- Keeps a motor's front ball bearing (45 × 58 × 7 mm) on its shoulder, warm or cold.
- Datum: the bearing's open face and axis.
- Only the outer ring may be touched. The inner ring ends at about Ø49.2 and turns, and so does a rotor neck of Ø48 in front of it.
- The aluminium case offers a flat land from Ø58 to Ø92, 0.1 mm below the bearing's face.
- The motor's winding begins 3 mm in front of the bearing's face.
- Thrust: up to 220 N outward, from the gear.
- Magnets turn close by, and the motor runs at up to 2,420 rpm.
- 2,000 pieces a year.

With 3 mm to the winding, this can only be a thin flat ring. I cut it by laser from 2 mm stainless 304, which needs no plating and is barely magnetic beside the rotor.

The bore is Ø51.6, which clears the turning inner ring by 1.2 mm and covers 3.2 mm of the bearing's outer face. The outside is Ø68.6.

Three M2 screws on a 31.5 mm radius hold it. The thrust puts 220 / 3 = 73 N on each, or 35 MPa in the thread. They are countersunk, so the full 1 mm to the winding stays free.

Because the bearing is to stand 0.2 mm above the land, the ring meets it first and is sprung down by the screws. It keeps pressing when the aluminium case grows more than the steel bearing.

The 0.1 mm that the case offers is enough only for a bearing near its full width. One of normal class may be up to 0.12 mm narrower than 7 mm; it then lies 0.02 mm below such a land, and the ring leaves it loose. So I have asked the case's designer to lower the land to 0.2 mm below the bearing's nominal face, which makes the seat 6.8 mm deep, and to hold that depth within 0.05 mm. The narrowest bearing then still stands 0.2 - 0.12 - 0.05 = 0.03 mm proud. The screws are tightened to their torque, whether or not the ring reaches the land. The ring itself is cut flat, without a step.

CAD program (CadQuery, mm):

```python
"""Large bearing clamp. Clamps the front bearing's outer ring on its shoulder, warm or cold, against the wave generator's thrust of up to 220 N."""

import cadquery as cq

CLEAR = {2: 2.4, 2.5: 2.9, 3: 3.4, 4: 4.5, 5: 5.5, 6: 6.6, 8: 9, 10: 11}
BEARING_CLAMP = (2, 0.2, 2.5, 2.8)  # on the motor's front bearing: thick, how far a bearing of full width stands proud, its screws from the bore, its rim from the screws
CLAMP_SCREWS = (2, 6, 3)  # thread, length, count

# The large joint module, as radii
shaft = (17, 20, 22, 22.5, 25)  # bore, rear seat, rotor seat, front seat, seal track
bearings = (("6809", 29), ("6808", 26), ("6706", 18.5))  # the motor's front and rear one, and the cable tube's: number, outside
clamp_circle = bearings[0][1] + BEARING_CLAMP[2]


def ring_r(bore, outside):
    """Where a ball bearing's inner ring ends."""
    return bore + 0.32 * (outside - bore)


# Shoulder and clamp touch the front bearing's outer ring only.
front_clear = ring_r(shaft[3], bearings[0][1]) + 1.2

clamp = (
    cq.Workplane("XY")
    .circle(clamp_circle + BEARING_CLAMP[3])
    .circle(front_clear)
    .extrude(BEARING_CLAMP[0])
    .faces(">Z")
    .workplane(origin=(0, 0, 0))
    .polarArray(clamp_circle, 30, 360, CLAMP_SCREWS[2])
    .cskHole(CLEAR[CLAMP_SCREWS[0]], 2.3 * CLAMP_SCREWS[0], 90)
)

result = clamp
```
